- Divides a generator's amplifier bay from its matching bay, where 12 A at 13.56 MHz and 2.5 kV peak occur. It must screen one from the other and carry a detector board.
- Datum: lower front corner on the matching-bay face; l to the rear, h up, in mm.
- Length 283 between front bulkhead and rear panel; height 125 from floor to cover. The rear panel's flanges reach 18 forward at top and bottom.
- M3 screws on a line 11 from the datum face, toward the amplifier: floor l 85, 205; cover l 183; both ends h 30, 95.
- The amplifier's hood stands 21 from the datum face on its side; capacitor frames stand 6 away on the other.
- Detector board on four M3 standoffs: l 165, 235; h 28, 74.
- Cables cross at l 200, h 87 (25 mm grommet). Two M4 feedthrough filters: l 260, h 99 and 111.
- Cable clips, M4: l 70 and 140 at h 110.5; l 225 at h 110.
- 300 a year.

The matching bay leaves only 6 mm beside this wall, while the amplifier side has 21 mm. All four flanges therefore fold toward the amplifier, 20 mm deep, and the face toward the high voltage stays flat.

The sheet is aluminium, 2 mm thick. That is about sixty skin depths at 13.56 MHz, so leakage depends on seams and holes, not on thickness. The top and bottom flanges stop 20 mm short of the rear, where the rear panel's own flanges lie.

Screws come from floor, cover and both ends, so the flanges have 4.2 mm holes for clinch nuts. The same hole size takes the detector's pressed-in standoffs, which saves a punch change.

Cables cross through one 25 mm hole. The 12 V pair for a fan passes two 4.5 mm holes with feedthrough filters, so it doesn't carry RF back out of the bay. Punching, folding, tumbling and a conductive conversion coat make the part.

The model, in FreeCAD:

```python
"""Partition, built about the middle of its matching-bay face: x to the front, y up, z toward the amplifier.

Places of screws and cables are given in the case: x to the matching bay, y to the rear, z up. The brief's datum is at (31, 125, 5) there.
"""

import math

import FreeCAD as App
import Part
from FreeCAD import Vector

X, Y, Z = Vector(1, 0, 0), Vector(0, 1, 0), Vector(0, 0, 1)
FLIP = App.Rotation(X, 180)
DOWN = FLIP
RIGHT = App.Rotation(X, 90) * App.Rotation(Y, 90)
LEFT = App.Rotation(X, 90) * App.Rotation(Y, -90)
FORE, AFT = App.Rotation(X, 90), App.Rotation(X, 90) * App.Rotation(Y, 180)
M4_CLEAR = 4.5
CLINCH_HOLE = 4.2
BOARD_T = 1.6
CASE_BACK, CASE_H = 410, 130
T, BEND, FLANGE, SEAM = 2, 2, 20, 11  # sheet, inside radius, flange, screw line from the outer face
FOLD = T + BEND  # the top and bottom flanges stop this far short of the front
BASE_Z = 3
FLOOR = BASE_Z + T
REAR_Y = CASE_BACK - T
INSIDE_H, MID_Z = CASE_H - FLOOR, (CASE_H + FLOOR) / 2
BULKHEAD_Y, PARTITION_X = 125, 31
GROMMET = (25, 19, 31)
CLIP_BORE = {"Cable clip": 7, "Loom clip": 6}
CLIP_T = 1.2
CLIP_REACH = 8
CLIP_Z = 104
DETECTOR_PITCH = (70, 46)
DETECTOR_LIFT = 8


def pos(x, y, z, turn=App.Rotation()):
    return App.Placement(Vector(x, y, z), turn)


def grid(pitch, nx=2, ny=2):
    return [pos((i - (nx - 1) / 2) * pitch[0], (j - (ny - 1) / 2) * pitch[1], 0) for i in range(nx) for j in range(ny)]


def under(screws, depth):
    """The seats of the nuts, so far below the screws' heads."""
    return [screw * pos(0, 0, -depth, FLIP) for screw in screws]


PARTITION = pos(PARTITION_X, (BULKHEAD_Y + REAR_Y) / 2, MID_Z, LEFT)
DETECTOR = pos(PARTITION_X - T + DETECTOR_LIFT, 325, 56, RIGHT)
FEEDTHROUGHS = [pos(PARTITION_X, 385, z, RIGHT) for z in (104, 116)]
GROMMETS = [pos(PARTITION_X, 325, 92, RIGHT)]
CLIPS = {copy: pos(PARTITION_X - T, y, CLIP_Z, LEFT * App.Rotation(Z, 90))
         for copy, y in (("Cable clip-2", 195), ("Cable clip-3", 265), ("Loom clip-3", 350))}
COVER_PARTITION = [pos(PARTITION_X - SEAM, 308, CASE_H + T)]
BASE_PARTITION = [pos(PARTITION_X - SEAM, y, BASE_Z, DOWN) for y in (210, 330)]
BULKHEAD_PARTITION = [pos(PARTITION_X - SEAM, BULKHEAD_Y - T, z, FORE) for z in (35, 100)]
REAR_PARTITION = [pos(PARTITION_X - SEAM, CASE_BACK, z, AFT) for z in (35, 100)]
CLIP_SEATS = [p * pos(CLIP_BORE[copy[:-2]] / 2 + CLIP_REACH, 0, 2 * CLIP_T) for copy, p in CLIPS.items()]
DETECTOR_SEATS = [DETECTOR * p * pos(0, 0, BOARD_T) for p in grid(DETECTOR_PITCH)]
CLINCH_NUTS = under(BASE_PARTITION + BULKHEAD_PARTITION + REAR_PARTITION + COVER_PARTITION, 2 * T)


def pan(w, h, depth=FLANGE, t=T, r=BEND, **flanges):
    """A sheet of w x h outside with flanges bent up to +z. Each named side gives the flange's ends, in from the corners."""
    back = {side: t + r if side in flanges else 0 for side in ("east", "north", "west", "south")}
    sheet = Part.makeBox(w - back["west"] - back["east"], h - back["south"] - back["north"], t,
                         Vector(back["west"] - w / 2, back["south"] - h / 2, 0))
    bent = []
    for side, (first, last) in flanges.items():
        turn = 90 * list(back).index(side)
        edge, length = (h / 2, w) if turn % 180 else (w / 2, h)
        centre = Vector(edge - t - r, first - length / 2, t + r)

        def bend(radius):
            middle = Vector(radius * math.sqrt(0.5), 0, -radius * math.sqrt(0.5))
            return Part.Arc(centre + Vector(0, 0, -radius), centre + middle, centre + Vector(radius, 0, 0)).toShape()

        rise = depth - t - r
        upright = Part.makePolygon([centre + Vector(t + r, 0, 0), centre + Vector(t + r, 0, rise),
                                    centre + Vector(r, 0, rise), centre + Vector(r, 0, 0)])
        root = Part.makeLine(centre + Vector(0, 0, -r), centre + Vector(0, 0, -t - r))
        profile = Part.Face(Part.Wire([bend(t + r)] + upright.Edges + [bend(r), root]))
        flange = profile.extrude(Vector(0, length - first - last, 0))
        bent.append(flange.rotated(Vector(0, 0, 0), Z, turn))
    return sheet.fuse(bent).removeSplitter()


def holes(sheet, place, spots, d):
    """Holes at places in the case, cut in the piece that stands at place."""
    drill = Part.makeCylinder(d / 2, 15, Vector(0, 0, -15))
    return sheet.cut([drill.transformed((place.inverse() * spot).toMatrix()) for spot in spots])


partition = pan(REAR_Y - BULKHEAD_Y, INSIDE_H, east=(SEAM, SEAM), west=(SEAM, SEAM), north=(FOLD, FLANGE), south=(FLANGE, FOLD))
partition = holes(partition, PARTITION, CLINCH_NUTS + DETECTOR_SEATS, CLINCH_HOLE)
partition = holes(partition, PARTITION, GROMMETS, GROMMET[0])
partition = holes(partition, PARTITION, CLIP_SEATS + FEEDTHROUGHS, M4_CLEAR)

result = partition
Part.show(result)
```
